A site generator weighing 1.43 t with fuel is picked up from the side by a fork truck. This part receives one of the two forks and passes its lift into the skid.

- Fork: 150 x 50 mm in section, entering from either side.
- It lies across the skid and passes through two upright side plates of 4 mm mild steel, whose inner faces are 842 mm apart. Its centre is 107 mm above the ground.
- A flat bar, 780 x 20 mm, rests along its top, 142 mm above the ground, and carries a drip tray.
- The skid is 950 mm wide; nothing may stand out beyond that.
- Load: 10 kN upward, at worst all of it at mid-length.
- Outdoors, with mud and stones.
- 600 a year.

The part is a straight guide for a fork and a beam between two plates. A rectangular hollow section does both, and only needs sawing. S235 welds readily to the side plates and is powder coated with them.

The packing bar fixes the top 35 mm above the centre, so the section is 70 mm high. I take 200 x 70 x 4. Inside, 192 x 62 mm remain, which gives a 150 x 50 fork 42 mm of room sideways and 12 mm in height.

With the whole load at mid-span, the moment is 10,000 x 842 / 4 = 2.1 million N mm. The section modulus is about 53,000 mm³, so the stress is about 40 MPa against a yield of 235.

The length is 880 mm. Each end stands 15 mm proud of the plate's outer face, which leaves a ledge for a weld all round, and stays 35 mm inside the skid's width.

The part in CadQuery (millimetres):

```python
"""Fork tube."""

import cadquery as cq

PLATE = 4
FORK_W = 200
FORK_H = 70
FORK_Y = 440


def make_fork_tube():
    outer = (
        cq.Workplane("XZ")
        .rect(FORK_W, FORK_H)
        .extrude(FORK_Y, both=True)
        .edges("|Y")
        .fillet(2 * PLATE)
    )
    inner = (
        cq.Workplane("XZ")
        .rect(FORK_W - 2 * PLATE, FORK_H - 2 * PLATE)
        .extrude(FORK_Y, both=True)
        .edges("|Y")
        .fillet(PLATE)
    )
    return outer.cut(inner)


result = make_fork_tube()
```
